The slowest but one gear of a servo has a hardened pinion and, on it, this wheel. Datum: the shoulder of the pinion on which the wheel sits, heights away from the pinion's teeth.

The driving gear has 10 teeth, module 0.4, 20 degrees, shift +0.4, at 9 mm centres, and covers the wheel's width. Allow 0.03 mm of backlash. The pinion's own 10 teeth, module 0.5, shift +0.4, continue past the shoulder as a stub 5.42 mm across and 2.0 mm long. The stub's end must stay proud, since it runs against a bush at 2.1 mm.

The output shaft, 6.6 mm across, passes 10.75 mm from the axis. The output wheel turns 0.7 mm below the datum.

Stall torque is 0.44 N m for a second or two, at other times a third of that. Speed reaches 206 rpm at 6 V, in grease. We need 50,000 a year.

Strength decides this one. The centres give 2 x 9 / 0.4 - 10 = 35 teeth, so 0.44 N m acts at a 7 mm radius: 63 N. The stub is 2.0 mm long and must stand 0.2 mm proud, which leaves 1.8 mm for the wheel. Bending is then 63 / (1.8 x 0.4 x 0.3) = 290 MPa, before any stress peak at the root. Free-cutting brass would yield. Quenched and tempered 42CrMo4 yields at more than twice that and can still be broached and hobbed as bar, with no hardening afterwards to warp a thin disc.

A shift of -0.4 matches the driver and brings the tips to 14.48 mm, which clears the output shaft by 0.2 mm.

The hole has the stub's tooth form, 0.02 mm tight on flanks and tips and open at the roots, so the torque passes by shape. A cone on one face leads the stub in. The teeth are hobbed on that hole.

CAD program (build123d, mm):

```python
"""Third wheel, drawn upside down: the pinion's shoulder is at z = 1.8, and z = 0 is the face toward the bush."""

from math import acos, cos, pi, radians, sin, tan
from build123d import *

WHEEL_3 = (0.4, 35, -0.4)
PINION_3 = (0.5, 10, 0.4)
SLOW_BACKLASH = 0.03


def tip_r(gear):
    return gear[0] * (gear[1] / 2 + 1 + gear[2])


def root_r(gear):
    return gear[0] * (gear[1] / 2 - 1.25 + gear[2])


METAL_PRESS = 0.02
WHEEL_3_W = 1.8
STUB_3_D = 5.4
PILOT_3_D = 4.6
SOCKET_LEAD_IN = 0.1  # beyond the tips of the stub


def above(z):
    return Plane.XY.offset(z)


def polar(r, angle):
    return Vector(r * cos(angle), r * sin(angle))


def teeth(gear, thinner=0, tip=None, root=None, pressure_angle=20, root_fillet=0.55):
    """The outline of an involute spur gear, with a tooth on +x."""
    module, count, shift = gear
    angle, pitch_r = radians(pressure_angle), module * count / 2
    base_r, tip, root = pitch_r * cos(angle), tip or tip_r(gear), root or root_r(gear)

    def half_tooth(r):
        roll = acos(min(1, base_r / r))
        return (module * (pi / 2 + 2 * shift * tan(angle)) - thinner) / (2 * pitch_r) + tan(angle) - angle - tan(roll) + roll

    foot, step = root + root_fillet * module, 2 * pi / count
    toe = min(half_tooth(root) + 0.7 * root_fillet * module / root, 0.46 * step)
    # Arcs of one tooth, each by three (radius, angle) points: the flank in one or two, the root's fillet, the tip and the floor of the gap
    spans = ((0, 0.15, 0.35), (0.35, 0.7, 1)) if root_fillet else ((0, 0.5, 1),)
    flank = [[(r, half_tooth(r)) for r in (foot + (tip - foot) * share for share in span)] for span in spans]
    if root_fillet:
        flank.append([(foot, half_tooth(foot)), ((foot + 3 * root) / 4, (half_tooth(foot) + 2 * half_tooth(root) + toe) / 4), (root, toe)])
    arcs = [[(r, side * turn) for r, turn in arc] for arc in flank for side in (-1, 1)]
    arcs += [[(tip, side * half_tooth(tip)) for side in (-1, 0, 1)], [(root, turn) for turn in (toe, step / 2, step - toe)]]
    return Face(Wire([Edge.make_three_point_arc(*(polar(r, k * step + turn) for r, turn in arc)) for k in range(count) for arc in arcs]))


def mouth(d):
    """The cone of a 90 degree lead-in that opens upward, d across at z = 0."""
    return Solid.make_cone(0, d / 2, d / 2, above(-d / 2))


def stub_socket(pinion, stub_d, pilot_d):
    """The toothed hole of a wheel, tight on the stub's flanks and tips."""
    return teeth(pinion, METAL_PRESS, tip=stub_d / 2, root=pilot_d / 2, root_fillet=0)


with BuildPart() as wheel:
    extrude(teeth(WHEEL_3, SLOW_BACKLASH), amount=WHEEL_3_W)
    extrude(stub_socket(PINION_3, STUB_3_D, PILOT_3_D), amount=WHEEL_3_W, mode=Mode.SUBTRACT)
    with Locations(above(WHEEL_3_W)):
        add(mouth(STUB_3_D + 2 * SOCKET_LEAD_IN), mode=Mode.SUBTRACT)

result = wheel.part
```
